Please design the rear closure of our hip yaw drive, 200 a year. It holds the rotor's rear bearing and carries the driver board.

Datum: the housing's rear face on the motor axis; "in" is toward the motor.
- Housing: bore 70. Four M2.5 threads on a 75 circle also hold the cap. Heads of M5 screws, 8.5 across, stand on an 89 circle.
- Bearing 10 × 19 × 5: its inner-side face is 4.5 in. It must slide, pushed by a wave spring of 25 N, 0.5 high when fitted, behind it.
- Rotor hub: begins 5 in. Coils: begin 2 in.
- Code wheel, 14 across, on the shaft's end 1.5 out; the board reads it.
- Board: 42 across, its face 4 out, two M2 screws on a 36 circle.
- Cap: bore 43, round the board.
- Motor leads: three for the phases, 1 thick and 2.3 apart, from 26 off the axis at the coils to pads 15 off it, all on one side.

Bearing and housing must share an axis, so I turn this from 6061 bar, with the spigot and the bearing seat in one chucking.

The spigot is 69.96 across and 1.2 long, which stops 0.8 short of the coils. The flange is 2 thick and 80 across; the M5 heads begin at 80.5.

The bearing's seat is 19.02, loose enough to slide, and 5.5 deep for the ring and its spring. A 1 mm lip with a 16 opening backs the spring and lets the code wheel turn freely. The boss round the seat has a 2 mm wall and ends 0.5 short of the rotor hub.

Behind the flange a rim stands 2 mm high. It lifts the board to its level, takes the two M2 threads, and at 42.96 across it also centres the cap. A single 13 mm hole, 21 off the axis, lets all the leads slant through to their pads. At 22 off the axis it would open the rim's inner wall, 32 across, by only 4.3 mm, while the three phase leads are 5.6 wide together, so the outer two would meet sharp edges that can cut their insulation and short them to the housing. At 21 it opens the rim by 7.2 mm, and a slot 8 wide through the rim takes the points off both sides of that opening, which leaves the leads 1.2 mm to each side. The hole's edge toward the motor has a 0.3 chamfer; its other edges and the slot's are broken by hand.

The part in OpenSCAD (millimetres):

```openscad
// Medium end shield. z = 0 is the drive's output face and +z points in; the housing's rear face, the brief's datum, lies at z = -52.

$fn = 180;
eps = 0.01;

SLIP = 0.04;
CLEAR = 2.9;  // for the M2.5 cap screws

// the drive
d = 80;
bearing_at = 6;
bearing_width = 8;
stator_d = 70;
stack = 15;
rotor_bearing = [10, 19, 5];  // bore, outside, width
cap_circle = 75;
dome = 46;
lead_hole = [-21, 13];  // x, diameter

CAP_ANGLES = [45, 135, 225, 315];
BOARD_ANGLES = [90, 270];
SHIELD = 2;
CAP_WALL = 1.5;
// lengths along the axis; the coils stand out of the iron by COIL_END
GEAR_CASE = 15;
GEAR_COVER_T = 2.5;
COIL_END = 1.75;
WAVE_SPRING = 0.5;

// Where each part of the drive begins, from the output face back; at_end is the housing's rear
at_ring = -bearing_at - bearing_width;
at_stator = at_ring - GEAR_CASE - GEAR_COVER_T;
at_end = at_stator - stack - 2 * COIL_END - 2;
at_shield = at_end - SHIELD;
at_board = at_end - 2 * SHIELD;

board_d = dome - 2 * CAP_WALL - 1;
board_circle = board_d - 6;
board_screw = 2;

outside = rotor_bearing[1] + 0.02;
seat = at_shield + 1 + WAVE_SPRING + rotor_bearing[2];
rim = dome - 2 * CAP_WALL - SLIP;
inner = at_end + 1.2;

function toward(p, q, c) = p + c * (q - p) / norm(q - p);

// A round piece, from the corners of half its section: [diameter, z] or [diameter, z, chamfer].
module round_solid(corners) {
    n = len(corners);
    p = [for (c = corners) [c[0] / 2, c[1]]];
    rotate_extrude()
        polygon([for (k = [0 : n - 1])
            each len(corners[k]) > 2
                ? [toward(p[k], p[(k + n - 1) % n], corners[k][2]),
                   toward(p[k], p[(k + 1) % n], corners[k][2])]
                : [p[k]]]);
}

// Through holes on a circle, between two heights.
module holes(circle_d, angles, hole_d, bottom, top) {
    for (a = angles)
        rotate([0, 0, a])
            translate([circle_d / 2, 0, bottom - eps])
                cylinder(d = hole_d, h = top - bottom + 2 * eps);
}

module lead_cutter(lead = 0.3) {
    translate([lead_hole[0], 0, 0])
        round_solid([
            [0, at_board - eps],
            [lead_hole[1], at_board - eps],
            [lead_hole[1], inner - lead],
            [lead_hole[1] + 2 * lead, inner],
            [lead_hole[1] + 2 * lead, inner + eps],
            [0, inner + eps]
        ]);
}

difference() {
    round_solid([
        [outside, seat, 0.3],
        [outside + 4, seat, 0.3],
        [outside + 4, inner],
        [stator_d - SLIP, inner, 0.3],
        [stator_d - SLIP, at_end],
        [d, at_end],
        [d, at_shield, 0.3],
        [rim, at_shield],
        [rim, at_board, 0.3],
        [board_circle - 4, at_board],
        [board_circle - 4, at_shield],
        [outside - 3, at_shield],
        [outside - 3, at_shield + 1],
        [outside, at_shield + 1]
    ]);

    holes(cap_circle, CAP_ANGLES, CLEAR, at_shield, inner);

    // Threads, drawn at their major diameter
    holes(board_circle, BOARD_ANGLES, board_screw, at_board, inner);

    // for the motor's leads; the edges left sharp are broken by hand
    lead_cutter();

    // takes the points off the rim where that hole opens it
    translate([lead_hole[0] + 3, 0, at_shield])
        mirror([0, 0, 1])
            translate([-4, -4, 0])
                cube([8, 8, SHIELD + eps]);
}
```
